This slide directs 7 bar air to one chamber of a diaphragm pump while joining the other to exhaust, and moves 6 mm each way from the middle on a lapped stainless plate, greased only at assembly. Measured from the plate's face and its middle port, the ports are 5.5 × 14 mm slots at 0 and 12 mm to each side, exhaust in the middle, and supply must never blow straight to exhaust. A carriage drives it through a 15.8 × 13.3 mm boss that ends 10.6 mm up and presses on a 7 × 3 mm O-ring squeezed to 2.6 mm; the carriage's bridge is 13 mm up, piston rods that travel along leave 27.9 mm between their ends from 2.5 mm up, and another slide runs 12.8 mm behind the middle, for 5,000 pumps a year.

The slide has to seal on its flat face and run with little grease, so it is acetal on lapped stainless. It is injection moulded with drafted walls, and its face is then lapped flat.

An 18 × 15 mm hollow spans the exhaust port and one chamber port at either end of the travel. At mid-travel the 6 mm land at each end covers a 5.5 mm port with 0.25 mm to spare on both sides, so supply and exhaust are never joined.

Supply air above and exhaust in the hollow press the slide down with about 0.7 × 18 × 15 = 190 N. The foot is 30 × 21 mm but only 2 mm thick, to pass under the piston rods.

On top, an oblong 16 × 13.6 mm tray holds the O-ring and takes the carriage's boss, which fits only lengthwise. Its floor, 8 mm up, leaves the ring its 2.6 mm, to keep the slide seated without air.

The model, in FreeCAD:

```python
"""Main slide. Its hollow joins one chamber port to the exhaust. Its lands are wider than the ports, so no air blows through at mid-travel.."""

import math

import FreeCAD as App
import Part
from FreeCAD import Vector

PORT_D = 5.5
PORT_L = 14
PORT_PITCH = 12
LAP = 0.25
SLIDE_H, SLIDE_FOOT, SLIDE_WALL, TRAY_L, TRAY_W, TRAY_H = 8, 2, 2.7, 16, 13.6, 4.7
stock = 0


def rounded_wire(l, w, r, z):
    """Rounded rectangle, centred on the z axis."""
    x, y = l / 2, w / 2
    edges = []
    for cx, cy, start, p1, p2 in (
        (x - r, y - r, 0, (x, r - y), (x, y - r)),
        (r - x, y - r, 90, (x - r, y), (r - x, y)),
        (r - x, r - y, 180, (-x, y - r), (-x, r - y)),
        (x - r, r - y, 270, (r - x, -y), (x - r, -y)),
    ):
        edges.append(Part.LineSegment(Vector(*p1, z), Vector(*p2, z)).toShape())
        circle = Part.Circle(Vector(cx, cy, z), Vector(0, 0, 1), r)
        edges.append(Part.ArcOfCircle(circle, math.radians(start), math.radians(start + 90)).toShape())
    return Part.Wire(edges)


def tapered_block(l, w, r, z, height, taper):
    """Rounded block from z upwards; a positive taper narrows it towards the top."""
    d = height * math.tan(math.radians(taper))
    bottom = rounded_wire(l, w, r, z)
    top = rounded_wire(l - 2 * d, w - 2 * d, r - d, z + height)
    return Part.makeLoft([bottom, top], True, True)


length, width, land = 2 * (PORT_PITCH - LAP) - PORT_D, PORT_L + 1, PORT_D + 2 * LAP

foot = tapered_block(length + 2 * land, width + 6, 3, -stock, SLIDE_FOOT + stock, 1)
body = tapered_block(length + 2 * SLIDE_WALL, width + 2 * SLIDE_WALL, 3, -stock, SLIDE_H + stock, 1)
hollow = tapered_block(length, width, 2, -stock, SLIDE_H - SLIDE_WALL + stock, 1)
slide = foot.fuse(body).removeSplitter().cut(hollow)

# an oblong tray for the O-ring and the carriage's boss, which enters only lengthwise
tray = tapered_block(TRAY_L + 4.4, TRAY_W + 4.4, 3.5, SLIDE_H, TRAY_H, 0.6)
recess = tapered_block(TRAY_L, TRAY_W, 1.5, SLIDE_H, TRAY_H, -0.6)
slide = slide.fuse(tray).removeSplitter().cut(recess)

result = slide.removeSplitter()
Part.show(result)
```
